A player's finger works this arm to release a drum's snares. Datum: its pivot and its back face.

A cam with a 6.03 mm seat sits on the front at the pivot, held by an M3 countersunk screw 6.5 mm along the arm. A 4 mm ball, sprung with 11 N, presses on the back at 9 mm radius. It must click in at 64 degrees to one side of the arm and at 41 to the other, and never lose its support between them. The arm leaves its case through an opening that ends 3 mm in front of the back face.

A 10 mm round grip, fixed by an M3 countersunk screw, points along the arm. It starts 43.5 mm from the pivot, with its axis 10.3 mm in front. A knob beside it leaves room for 12 mm of width there. The finger gives up to 30 N, 60 mm from the pivot. Make 3,000 a year, fit for sweaty hands.

It is flat apart from one step outward to the grip, so it is laser-cut from 2.5 mm structural steel, bent once, then chromed. That thickness leaves 0.5 mm in the case's opening.

The arm is 10 mm wide and loaded edgewise. Where it narrows to that width, 13 mm out, 30 N on 47 mm gives 1,410 N mm on a section modulus of 42 mm³, about 34 MPa. The end turns up with a 2 mm inside radius into a rounded foot, which carries the grip at its height and is countersunk behind for its screw.

Round the hub, an 8 mm wide sector follows the ball's track. Its ends have 3 mm holes, 105 degrees apart, into which the 4 mm ball drops 0.7 mm; between them it rolls on plain metal.

The 6 mm hub bore is a light press on the cam's seat and only centres it. Laser cutting strays by more than the press's 0.03 mm, so the bore is cut 0.3 mm small, reamed to 6 mm and plugged while the arm is chromed. The M3 thread beside it draws the cam flat and passes on the turning force.

CAD program (CadQuery, mm):

```python
"""Lever."""

from math import cos, hypot, radians, sin
import cadquery as cq

SWING = 105
LEVER_ON, LEVER_Z, LEVER_T, LEVER_W, LEVER_L, LEVER_BEND, GRIP_Z = 26, 4.2, 2.5, 10, 41, 2, 14.5
HUB_R = 7.5
HUB_BORE = 6
TRACK_W = 8
CAM_SCREW = 6.5
TRACK_R = 9
DIMPLE_D = 3


def polar(r, angle):
    return r * cos(radians(angle)), r * sin(radians(angle))


def lever_flat(length, bore=HUB_BORE):
    """The lever in the flat, its arm along x. The detent ball runs on a sector from one hole to the other."""
    start, end = 90 - LEVER_ON - SWING, 90 - LEVER_ON
    middle = (start + end) / 2
    inner, outer = TRACK_R - TRACK_W / 2, TRACK_R + TRACK_W / 2
    track = (
        cq.Workplane("XY")
        .moveTo(*polar(inner, start))
        .threePointArc(polar(inner, middle), polar(inner, end))
        .tangentArcPoint(polar(outer, end), relative=False)
        .threePointArc(polar(outer, middle), polar(outer, start))
        .tangentArcPoint(polar(inner, start), relative=False)
        .close()
        .extrude(LEVER_T)
    )
    arm = cq.Workplane("XY").box(length, LEVER_W, LEVER_T, centered=(False, True, False))
    return (
        cq.Workplane("XY")
        .circle(HUB_R)
        .extrude(LEVER_T)
        .union(track)
        .union(arm)
        .edges("|Z")
        .filter(
            lambda e: abs(hypot(e.Center().x, e.Center().y) - HUB_R) < 0.01
            or e.Center().x < length / 2 and abs(abs(e.Center().y) - LEVER_W / 2) < 0.01
        )
        .fillet(2)
        .cut(cq.Workplane("XY").circle(bore / 2).extrude(LEVER_T))
        .cut(
            cq.Workplane("XY")
            .pushPoints([polar(TRACK_R, start), polar(TRACK_R, end)])
            .circle(DIMPLE_D / 2)
            .extrude(LEVER_T)
        )
    )


eye = GRIP_Z - LEVER_Z
bend_top = LEVER_T + LEVER_BEND

bend = (
    cq.Workplane("YZ", origin=(LEVER_L - LEVER_BEND, 0, LEVER_T / 2))
    .rect(LEVER_W, LEVER_T)
    .revolve(90, (0, LEVER_T / 2 + LEVER_BEND), (-1, LEVER_T / 2 + LEVER_BEND))
)
upright = (
    cq.Workplane("YZ", origin=(LEVER_L, 0, (eye + bend_top) / 2))
    .rect(LEVER_W, eye - bend_top)
    .extrude(LEVER_T)
    .union(cq.Workplane("YZ", origin=(LEVER_L, 0, eye)).circle(LEVER_W / 2).extrude(LEVER_T))
)
lever = lever_flat(LEVER_L - LEVER_BEND).union(bend).union(upright)

grip_face = cq.Workplane(cq.Plane(origin=(LEVER_L, 0, eye), xDir=(0, 1, 0), normal=(-1, 0, 0)))
lever = (
    lever.copyWorkplane(grip_face)
    .pushPoints([(0, 0)])
    .cskHole(2 * 1.7, 2 * 3.36, 90, depth=LEVER_T + 1)  # ISO 10642 M3
)
lever = lever.cut(cq.Workplane("XY").center(CAM_SCREW, 0).circle(1.5).extrude(LEVER_T))  # M3

result = lever
```
